Fitters need a warning that catches the eye before they mount an encoder. It goes on the side of the black coated aluminium cover, a surface of about 24.7 radius with 1° of draft, where a plain band 26 high is free between the screw heads and the rounded rear edge; the rating label's recess ends 17 round the curve from the middle of the spot. Expect dust, handling and 0 to 60 °C, and 50,000 a year.

A red round stands out on a black cover and can't be mistaken for a rectangular rating label. It is self-adhesive polyester 0.1 thick, thin enough to follow the curve without springing off, and cut on a steel-rule die.

The diameter is 22. That fits the 26 band and leaves about 6 to the neighbouring recess. With its middle at 20 the label reaches from 9 to 31, so it stays 3.5 from the rounded edge but only 0.5 above the level of the screw heads. The nearest head, 4.4 across, sits 8.6 to the side and 13.7 below the label's middle, which leaves √(8.6² + 13.7²) − 11 − 2.2 = 3 between them, room enough for hand placing. A circle has no corners to lift, so it can sit directly on the surface without a recess of its own.

The model, in build123d:

```python
"""Warning label, in its place on the cover.

z runs along the encoder's axis, from the flange's face at 0 to the cover's rear end at 37; the free band lies from 8.5 to 34.5.
"""

import math
from build123d import *

BODY_D = 50
FLANGE_T = 3
DRAFT = 2
LENGTH = 37
OUTER_DRAFT = 1
LABEL_T = 0.1
WARNING_D = 22
WARNING_Z = 20


def lean(length, degrees=DRAFT):
    return length * math.tan(math.radians(degrees))


def polar(r, degrees, z=0):
    return (r * math.cos(math.radians(degrees)), r * math.sin(math.radians(degrees)), z)


def cover_r(z):
    return BODY_D / 2 - lean(z - FLANGE_T, OUTER_DRAFT)


def on_side(z):
    """Lays a cylinder of the cover's radius at height z against its drafted side, at +x."""
    return Pos(cover_r(z), 0, z) * Rot(Y=-OUTER_DRAFT) * Pos(-cover_r(z), 0, 0)


def skin(z, under, over):
    """The layer between two depths, counted outward from the cover's side."""
    with BuildPart() as layer, Locations(on_side(z)):
        Cylinder(cover_r(z) + over, LENGTH)
        Cylinder(cover_r(z) + under, LENGTH, mode=Mode.SUBTRACT)
    return layer.part


def chord(arc, z):
    return 2 * cover_r(z) * math.sin(arc / 2 / cover_r(z))


circle = [polar(WARNING_D / 2, a) for a in range(0, 360, 15)]
with BuildPart() as label:
    with BuildSketch(Plane.YZ):
        with BuildLine():  # a circle, wrapped round the cover
            Spline(*[(chord(2 * u, WARNING_Z) / 2, WARNING_Z + v) for u, v, _ in circle], periodic=True)
        make_face()
    extrude(amount=BODY_D)
    add(skin(WARNING_Z, 0, LABEL_T), mode=Mode.INTERSECT)

result = label.part
```
